The red emergency key on top of a robotic mower, used outdoors by anyone in a hurry. All sizes in mm from the middle of its pivot axis, which lies across the mower at the key's front.

- Two cradles with 3.2 wide slots hold the pivot, 13.2 to 15.7 to each side. The slots are open above; two ribs under the console's roof end 1.7 above the axis and keep the pivot in.
- It comes up through an opening in the console: 5.2 to 48.9 behind the axis, 73.6 wide, corners 16.8. The console's roof lies 12.5 to 15 above the axis and must keep the key in.
- Two springs, 11 outside, wire 0.7, stand 26.5 behind and 20 to each side. Their upper ends are 18.5 above the axis. Together they give 2.2 N as fitted and 0.55 N/mm.
- It carries a 10 x 5 disc magnet, facing backward, centred 42.5 behind and 9.1 above. The switches open once this sinks 2.2.
- Posts stop the swing at 5 degrees.
- A press anywhere on the face must work with under 15 N.
- 60,000 a year.

A plain plunger this wide could tilt and jam when pressed at a corner. A key that swings about its front edge cannot: any press lowers the tail, where the magnet sits. Five degrees sinks the magnet by 42.5 x sin 5 = 3.7 mm, well past the 2.2 mm needed.

The springs reach 3.5 N at full swing. That is what a finger feels at the middle. At the front of the face, only 7 mm from the axis, it becomes 3.5 x 26.5 / 7.1 = 13 N, the price of a pivot this close.

It is moulded in ASA, which keeps its colour in the sun, with 2 mm walls. The face is 73 x 42 mm at its foot and stands 5.5 mm above the console. A flange catches 0.9 mm under the roof. The tail has 1.4 mm of gap, because it moves back as it sinks. A tongue reaches down to two 3 mm trunnions. Crosses inside the key centre the springs, and a pocket takes the magnet on edge. It is open below and 0.15 mm wider than the magnet, so the magnet is glued in.

CAD program (CadQuery, mm):

```python
"""Stop key. It swings on two trunnions ahead of its face, so that a press anywhere sinks the magnet at its tail by 3.7; the switches open within 2.2.
x points forward, y to the left, z up. The origin is the mower's: the pivot axis lies at x = 230, z = 168.5."""

import math
import cadquery as cq

WALL = 2.5
DRAFT, SHUT = 1, 3  # the second on edges past which the halves of a mould shut on each other
CONSOLE_Z = 183.5
KEY_X, KEY_L, KEY_W, KEY_R, KEY_Z = 203.5, 42, 73, 16.5, 189
KEY_POSTS, KEY_FLANGE, KEY_DRAFT, KEY_MAGNET = [(KEY_X, y) for y in (-20, 20)], (1.2, 1.6), 3, (187.5, 0, 177.6)
KEY_PIVOT = (230, 168.5)
KEY_TAIL_GAP = 1.1
TRUNNION_D = 3
TRUNNION_Y = (13, 16.5)
KEY_WALL = 2
SPRING_OD = 11
SPRING_WIRE = 0.7
SENSOR_MAGNET, SENSOR_SEAT = (10, 5), 10.15


def tan(degrees):
    return math.tan(math.radians(degrees))


def outline(length, width, r=0.0, inset=0.0):
    """A rectangle with round corners, moved inward by inset."""
    face = cq.Sketch().rect(length - 2 * inset, width - 2 * inset)
    return face.vertices().fillet(r - inset) if r else face


def prism(length, width, z0, z1, draft, inset=0.0, r=0.0, at=(KEY_X, 0)):
    """An outline extruded from z0 to z1, narrowing on its way by the draft angle."""
    start = outline(length, width, r, inset)
    end = outline(length, width, r, inset + abs(z1 - z0) * tan(draft))
    return (
        cq.Workplane("XY", origin=(at[0], at[1], z0))
        .placeSketch(start, end.moved(cq.Location((0, 0, z1 - z0))))
        .loft(ruled=True)
    )


def spring_seat(at, z0, z1):
    """A cross that stands inside a spring's end"""
    across = SPRING_OD - 2 * SPRING_WIRE - 0.6
    return prism(across, 1.4, z0, z1, DRAFT, at=at).union(prism(1.4, across, z0, z1, DRAFT, at=at))


def key_tongue(side_view):
    """It is as wide as the trunnions' shoulders at their axis, and widens toward the key."""
    z, y = KEY_PIVOT[1], TRUNNION_Y[0]
    low, high = y - tan(SHUT), y + (CONSOLE_Z - z) * tan(SHUT)
    front_view = [(-low, z - 1), (low, z - 1), (high, CONSOLE_Z), (-high, CONSOLE_Z)]
    breadth = cq.Workplane("YZ", origin=(KEY_X, 0, 0)).polyline(front_view).close().extrude(300 - KEY_X)
    return cq.Workplane("XZ").polyline(side_view).close().extrude(20, both=True).intersect(breadth)


rim, under, foot = CONSOLE_Z - WALL, KEY_Z - KEY_WALL, KEY_MAGNET[2] - SENSOR_MAGNET[0] / 2
key = prism(KEY_L, KEY_W, rim, KEY_Z, KEY_DRAFT, r=KEY_R).faces(">Z").edges().chamfer(1.2)

# the flange that keeps it under the console
flange = (
    cq.Workplane("XY", origin=(KEY_X - KEY_TAIL_GAP / 2, 0, rim - KEY_FLANGE[1]))
    .rect(KEY_L + KEY_TAIL_GAP + 2 * KEY_FLANGE[0], KEY_W + 2 * KEY_FLANGE[0])
    .extrude(KEY_FLANGE[1])
    .edges("|Z")
    .fillet(KEY_R + KEY_FLANGE[0])
    .faces(">Z")
    .edges()
    .chamfer(0.3)  # clears the console's cove
)
room = (
    prism(KEY_L, KEY_W, rim - 2, under, KEY_DRAFT, KEY_WALL - 0.2, KEY_R)
    .faces(">Z")
    .edges()
    .fillet(KEY_WALL / 2)
)
key = key.union(flange).cut(room)

(x, z), front, root = KEY_PIVOT, KEY_X + KEY_L / 2, rim - KEY_FLANGE[1]  # the tongue that reaches down to the trunnions
key = key.union(key_tongue([(front - 1.5, root), (front + KEY_FLANGE[0], root), (x + 1.2, z + 0.8), (x - 1.2, z - 0.3)]))
key = key.union(cq.Workplane("XZ").moveTo(x, z).circle(TRUNNION_D / 2).extrude(TRUNNION_Y[1], both=True))

# spring seats, and the pocket in which the magnet stands on edge, facing the Hall switches
for at in KEY_POSTS:
    key = key.union(spring_seat(at, under + 0.5, under - 4))
pocket = (SENSOR_MAGNET[1] + 0.15, SENSOR_SEAT)
key = (
    key.union(prism(*pocket, foot, under + 0.5, -0.6, -1.1, at=KEY_MAGNET))
    .cut(prism(*pocket, foot + SENSOR_MAGNET[0], foot, -0.6, at=KEY_MAGNET))
    .cut(prism(*pocket, foot, under, 0.6, 0.6, at=KEY_MAGNET))
)

result = key
```
